A padlocked slide blocks a switch's spindle by entering a notched disc. This piece guides and holds the slide. Origin: spindle axis in the face of the mounting plate; x right, y up, z toward the operator.

- Slide: 27 wide, from x -10 to 17, and 3 thick, with its middle at z 30. It moves 5.5 up along y, and must be stopped at both ends by shoulders 35 wide and 27.5 long, which at rest reach from y -71 to -43.5.
- The disc pushes the slide sideways at y -25.5. Somebody forcing the hand lever puts 80 N m on the spindle, either way.
- Nothing may stand above y -34, where a gear turns, or beyond z 32, where a cover closes the front.
- M5 threads behind the plate at (±22, -62), (-4, -50) and (26, -50).
- A push switch, 11 in diameter, snaps into a panel 3 thick at x 12, z 17, facing down, below the slide's shoulders. The panel's lower face must lie at y -74, so that an ear of the slide presses the switch as it rises.
- 300 a year.

The switch snaps into 3 mm sheet, so the guide is a channel of that thickness, laser cut and folded. Its two legs stand 33 mm apart inside. With shoulders 27.5 long, that gives exactly the 5.5 of travel. Notches 27.4 wide in the tips of the legs hold the slide, and the cover closes them.

80 N m at 25.5 mm is 3.14 kN. The slide overhangs the upper leg by 11 mm, with the lower leg 36 mm further down, so the upper leg takes 3.14 × 47 / 36 = 4.1 kN. It acts 27 mm above the base. A leg only as wide as the slide would see 4,100 × 27 / 364 = 304 MPa at its foot. So the upper leg's foot is 43 wide, which brings that down to 120 MPa, and two of the four screws sit right beside it.

The 3 mm base alone would be too weak, though. The leg's moment lifts one half of its foot with 4,100 × 27 / 28.7 = 3.9 kN, 9 mm in front of a screw's head. Over 21.5 mm of 3 mm sheet that would make 3,900 × 9 / 32 = 1,100 MPa, three times the yield of S355. So a plate of S355, 6 thick, lies on the base, 43 wide and 29.8 long, from y -67.8 to the upper leg. It is welded to that leg over the full width, with its corner bevelled by 4 to clear the bend. That brings the stress down to 3,900 × 9 / 129 = 272 MPa. The weld pulls the leg inward, so the 33 mm between the legs is trued afterwards. The three screws that pass through the plate must be M5 x 20, which is asked of the mechanism's designer.

The slide's edge presses on the small cheeks beside the notches with 4,100 / (3 × 3) = 456 MPa. That is why the steel is S355, and even so they may be dented; this is to be tested. The lower leg has the 11.2 mm hole for the switch.

CAD program (build123d, mm):

```python
"""Padlock guide. Two forks, which the cover closes, guide the padlock slide and stop its shoulders. The lower one carries the lock switch.
The upper one holds the padlocked spindle against the hand lever, so it has a wide foot, a thick plate welded to it and two screws of its own."""

from build123d import *

BOTH = (-1, 1)
CUT = Mode.SUBTRACT
CLEAR = {3: 3.4, 4: 4.5, 5: 5.5, 6: 6.6, 8: 9, 10: 11, 12: 13.5}
GEAR_FACE = 14
HUB = 14
FORK_FOOT_X, FORK_SCREWS = 33, [(x, -50) for x in (-4, 26)]  # right edge and screws of the padlock guide's upper fork
DRIVE_SCREWS = [(x * 22, z * 62) for x in BOTH for z in BOTH] + FORK_SCREWS
LOCK_SHEET = 3
GUIDE_PLATE, GUIDE_BEVEL = 6, 4  # thickness of the plate on the padlock guide's base, and the bevel that clears the bend
LOCK_FORKS = (-72.5, -36.5)
LOCK_FORK_X = (-10, 17)
LOCK_SLIDE_Z = HUB + GEAR_FACE + 2
LOCK_EAR = (12, -84.3, 17)
PUSH_SWITCH = (11, 14)


def span(size, middle=0):
    return middle - size / 2, middle + size / 2


def block(x, y, z, mode=Mode.ADD):
    """A box between two values on each axis."""
    with Locations((sum(x) / 2, sum(y) / 2, sum(z) / 2)):
        Box(abs(x[1] - x[0]), abs(y[1] - y[0]), abs(z[1] - z[0]), mode=mode)


def rounds(diameter, z, places=((0, 0),), mode=Mode.ADD, plane=Plane.XY):
    """Cylinders square to a plane, between two heights."""
    with Locations(*[plane.location * Pos(x, y, sum(z) / 2) for x, y in places]):
        Cylinder(diameter / 2, abs(z[1] - z[0]), mode=mode)


def holes(diameter, z, places=((0, 0),), plane=Plane.XY):
    rounds(diameter, z, places, CUT, plane)


def pad(size, z, places=((0, 0),), radius=0, taper=0, mode=Mode.ADD, plane=Plane.XY):
    """Rectangular pads or pockets, drawn at the first height and tapering toward the second."""
    with BuildSketch(plane.offset(z[0])) as outline:
        with Locations(*places):
            RectangleRounded(*size, radius) if radius else Rectangle(*size)
    extrude(outline.sketch, z[1] - z[0], taper=taper, mode=mode)


def folded(line, thickness, z, radius=None, plane=Plane.XY):
    """Sheet folded along a middle line, with bends of that inside radius, between two heights."""
    radius = radius or thickness
    points = [Vector(*p) for p in line]
    ways = [(b - a).normalized() for a, b in zip(points, points[1:])]
    normals = [Vector(-w.Y, w.X) for w in ways]
    mitres = [normals[0], *[(a + b) / (1 + a.dot(b)) for a, b in zip(normals, normals[1:])], normals[-1]]
    left, right = ([p + m * (side * thickness / 2) for p, m in zip(points, mitres)] for side in (1, -1))
    with BuildSketch(plane.offset(z[0])) as section:
        Polygon(*right, *left[::-1], align=None)
        for k in range(1, len(points) - 1):
            inner, outer = (left[k], right[k]) if ways[k - 1].cross(ways[k]).Z > 0 else (right[k], left[k])
            fillet(section.vertices().sort_by_distance(inner)[0], radius)
            fillet(section.vertices().sort_by_distance(outer)[0], radius + thickness)
    extrude(section.sketch, z[1] - z[0], dir=plane.z_dir)


(left, right), (low, high), half = LOCK_FORK_X, LOCK_FORKS, LOCK_SHEET / 2
top, screws, strip = LOCK_SLIDE_Z + half + 0.2, [(x, y) for x, y in DRIVE_SCREWS if y < 0], 11.6
heel, face, seat = screws[1][1] - strip / 2, high - half, LOCK_SHEET + GUIDE_PLATE  # ends of the plate, and its top
with BuildPart() as guide:
    folded([(low, top), (low, half), (high, half), (high, top)], LOCK_SHEET, LOCK_FORK_X, plane=Plane.YZ)
    folded([(screws[1][1] - strip / 2, half), (high, half), (high, top)], LOCK_SHEET, (right, FORK_FOOT_X), plane=Plane.YZ)
    pad((right - left + 18, LOCK_SHEET), (10, top), [((left + right) / 2, y) for y in LOCK_FORKS])
    pad((2 * screws[1][0] + 13, strip), (0, LOCK_SHEET), [(0, screws[1][1])], 3)
    block((left - 0.2, right + 0.2), (low - half, high + half), (LOCK_SLIDE_Z - half - 0.2, top), CUT)
    with BuildSketch(Plane.YZ.offset(left)) as plate:  # welded to the upper leg
        Polygon((heel, LOCK_SHEET), (face - GUIDE_BEVEL, LOCK_SHEET), (face, LOCK_SHEET + GUIDE_BEVEL), (face, seat), (heel, seat), align=None)
    extrude(plate.sketch, FORK_FOOT_X - left, dir=Plane.YZ.z_dir)
    holes(CLEAR[5], (0, seat), screws)
    holes(PUSH_SWITCH[0] + 0.2, span(LOCK_SHEET, -low), [LOCK_EAR[::2]], Plane.XZ)

result = guide.part
```
